- Guides a 15.875 mm check ball, limits its lift and lets acid or alkali past it, in an upright 30 mm bore.
- Datum: floor of the cup in the seat below. The cup is 27.0 mm wide and 2.5 mm deep, and must hold the cage. The closed ball's centre is 4.7 mm up.
- Two 6 mm seats and two cages fill 58.0 mm and must be squeezed by 0.2 mm in all. The next seat, or a plug with a rim 25 to 29.5 mm across, bears on top.
- Side passages up to 11 mm wide meet the bore 12 to 13.5 mm up, at any angle. Liquid leaves by them, and in the lower cage returns to the next seat. In one place another flow crosses the bore.
- Every passage needs 71 mm² or more.
- With 7 bar above the upper seat and none below, the lower cage carries 0.7 x 707 = 495 N.
- Liquid at up to 100 C, then at 2.5 bar; no metal.
- Make 1,200 a year.

Liquid has to get round the ball and out sideways, whichever way the cage happens to be turned. The cage is therefore a PTFE turning with a waist and cross-drilled windows.

- The height is (58.2 - 12)/2 = 23.1 mm. The 27.08 mm foot is 0.08 mm tight in the seat's cup.
- The 16.3 mm bore leaves the ball 0.2 mm all round. A shoulder with an 11 mm throat stops it after 3.3 mm of lift.
- Four 9.5 mm windows let liquid out round the ball. Four of 7 mm lead it back in above, to the 95 mm² throat.
- The waist is 25 mm across and 16 mm high. Flow crossing the bore has 2 x 2.5 x 16 = 80 mm² round it.
- The posts between the large windows are the weakest section, about 110 mm² together. They see 495/110 = 4.5 MPa, which cold PTFE bears.

The part in OpenSCAD (millimetres):

```openscad
// Valve cage.

$fn = 96;

EDGE = 0.5;  // lead-in chamfers
SEAL_GRIP = 0.08;  // interference of the foot in the seat's cup, on the diameter
STACK_D = 30;
SEAT_CUP = [27, 2.5];  // it centres and grips the cage, so that each valve is one cartridge
CAGE_H = 23.1;
CAGE_BORE = 16.3;
CAGE_MOUTH = [21, 4];
CAGE_STOP = 13.8;
CAGE_THROAT = 11;
CAGE_PLAY = 0.2;
WAIST_D = 25;
WAIST_ZS = [3, 19];
WINDOWS = [[9.5, 6.5], [7, 16.5]];  // diameter and height: out below the lifted ball, in again above it

// Revolves an outline of [diameter, z] corners about z.
module turned(points) {
    rotate_extrude()
        polygon([for (p = points) [p[0] / 2, p[1]]]);
}

module cross_holes(d, z, across) {
    for (way = [0, 90])
        translate([0, 0, z])
            rotate([0, 90, way])
                cylinder(d = d, h = 2 * across, center = true);
}

d = STACK_D - CAGE_PLAY;
foot = SEAT_CUP[0] + SEAL_GRIP;
low = WAIST_ZS[0];
high = WAIST_ZS[1];

difference() {
    turned([
        [foot - EDGE, 0], [foot, EDGE], [foot, low], [WAIST_D, low],
        [WAIST_D, high], [d, high], [d, CAGE_H], [CAGE_THROAT, CAGE_H],
        [CAGE_THROAT, CAGE_STOP], [CAGE_BORE, CAGE_STOP],
        [CAGE_BORE, CAGE_MOUTH[1]], [CAGE_MOUTH[0], 0]
    ]);
    // The posts between the windows guide the ball
    for (window = WINDOWS)
        cross_holes(window[0], window[1], STACK_D);
}
```
